Behind a curved squeegee, a steel band 1.5 mm thick and 26 mm high holds the rubber blade on its aluminium body. A latch near the middle tightens it. At each end the band is anchored by one M4 button-head screw, 25 mm long, that goes through band and 4 mm blade into the body. The screw sits 10 mm below the band's top edge. The band's outside has a radius of 517.5 mm there.

We want a piece under each screw head that spreads the clamping over the band's full height and shields the head from walls and trolleys. Blade drag pulls on the band's end with about 55 N. Cleaners handle it with wet hands. 1,200 a year.

A screw head alone would press the soft blade in one spot and let the band's end lift. A stiff block cures that. It is 6061-T6, laser-cut from 12 mm plate, tumbled so that no edge cuts a wet hand, and anodised.

It is 26 mm high, like the band, and 28 mm wide. The hole lies 3 mm above the block's middle, because the screw is nearer to the band's top edge. The back stays flat: over 28 mm the band curves away by only 28² / (8 × 517.5) = 0.2 mm, which the rubber takes up.

The head sits in a counterbore 8 mm wide and 3 mm deep, just below the surface, where a wall can't strike it. That leaves 9 mm under the head, so with band and blade 14.5 mm of the screw is used and 10.5 mm reaches into the body. The 55 N is small for an M4.

CAD program (build123d, mm):

```python
"""Band block. The origin lies on the screw's axis, in the back that meets the band; y points up, z away from the band."""

from build123d import *

CLEAR = {3: 3.4, 4: 4.5, 5: 5.5, 6: 6.6, 8: 9}
BLADE_HIGH = 50
BODY_Z = 30
BAND_HIGH = 26
BAND_BLOCK, BAND_BLOCK_SINK = (28, BAND_HIGH, 12), (8, 3)
SCREW_Z = (BODY_Z + BLADE_HIGH) / 2

with BuildPart() as block:
    with BuildSketch(Plane((0, BLADE_HIGH - BAND_HIGH / 2 - SCREW_Z, 0))):
        RectangleRounded(*BAND_BLOCK[:2], 3)
    extrude(amount=BAND_BLOCK[2])
    with Locations((0, 0, BAND_BLOCK[2])):
        CounterBoreHole(CLEAR[4] / 2, BAND_BLOCK_SINK[0] / 2, BAND_BLOCK_SINK[1])

result = block.part
```
